- Two of these, one at each side, push a floor robot's bumper forward and report when it is pressed.
- Datum: the pivot's axis at the lever's mid-height; x forward, y outward.
- Pivot: a fixed plastic post, 3.55 mm across at its tip and 3.66 at its foot, 5.2 mm long, closed by a 6 mm washer head.
- Bumper: its inner wall is an arc of 82.5 mm radius about (-65.5, -6.2). It is touched near y = 31 and moves 3 mm back.
- Spring: 3.6 mm outside, 3.0 inside, 7.2 mm long when fitted. It stands on a wall at x = -6.5, y = 12.2, and pushes forward with 0.8 N, or 1.2 N when pressed.
- Switch: an infrared light barrier at (-2.2, 21.8). Its slot is 3 mm wide, runs along x, and is open from mid-height to 3.2 mm above. It must be clear at rest and blocked when pressed.
- Dry, dusty, never greased.
- 100,000 a year; left and right should be one item.

One item for both sides means a lever that works either way up. I make it a flat plate, 5 mm thick and the same above and below its middle, so the right one is simply turned over.

It is moulded in acetal, which turns on a plastic post without grease. It has to be black, because natural acetal lets infrared through and the switch would miss the flag.

- The hole is 3.9 mm, at least 0.24 mm larger than the post.
- A round paddle of 2 mm radius bears on the bumper's wall, 31.4 mm from the pivot.
- The spring sits on a tapered peg, 12.2 mm out, so 0.8 N there becomes about 0.35 N forward at the bumper, whose wall slants where the paddle touches it.
- The flag is 1.2 mm thick and has 0.9 mm of air on each side in the slot. It rests 1.15 mm short of the beam and crosses it after about 1.5 mm of bumper travel.

The arm is 2.4 mm wide; bending stays near 2 MPa.

CAD program (CadQuery, mm):

```python
"""Bumper lever. The left one, about its pivot; turned over, it is the right one."""

import math
import cadquery as cq

R_BUMPER_IN = 82.5
LEVER_PIVOT, LEVER_PADDLE_Y, R_PADDLE, LEVER_POST_D = (65.5, 6.2), 37, 2, 3.6
LEVER_H = 5
LEVER_SPRING_Y, LEVER_SPRING_X, FLAG_Y, FLAG_SWITCH_X = 18.4, 66.2, 28, 63.3


def lean(height, angle):
    return abs(height) * math.tan(math.radians(angle))


PADDLE = (math.sqrt((R_BUMPER_IN - R_PADDLE) ** 2 - LEVER_PADDLE_Y ** 2) - LEVER_PIVOT[0], LEVER_PADDLE_Y - LEVER_PIVOT[1])

spring = (LEVER_SPRING_X - LEVER_PIVOT[0], LEVER_SPRING_Y - LEVER_PIVOT[1])
flag = (FLAG_SWITCH_X + 1.15 - LEVER_PIVOT[0], FLAG_Y - LEVER_PIVOT[1])
lever = (
    cq.Workplane("XY", origin=(0, 0, -LEVER_H / 2))
    .circle(3.3)
    .extrude(LEVER_H)
    .moveTo(PADDLE[0] / 2, PADDLE[1] / 2)
    .slot2D(math.hypot(*PADDLE) + 2.4, 2.4, math.degrees(math.atan2(PADDLE[1], PADDLE[0])))
    .extrude(LEVER_H)
    .moveTo(*PADDLE)
    .circle(R_PADDLE)
    .extrude(LEVER_H)
    .moveTo(spring[0] + 0.9, spring[1])
    .rect(1.8, 4.6)
    .extrude(LEVER_H)
    .moveTo(flag[0] + 2.6, flag[1])
    .rect(5.2, 1.2)
    .extrude(LEVER_H)
    .moveTo(0, 0)
    .circle(LEVER_POST_D / 2 + 0.15)
    .cutThruAll()
)
spring_post = cq.Solid.makeCone(
    1.2 + lean(2.2, 5), 1.2, 2.2, pnt=cq.Vector(*spring, 0), dir=cq.Vector(-1, 0, 0)
)

result = lever.union(cq.Workplane(obj=spring_post))
```
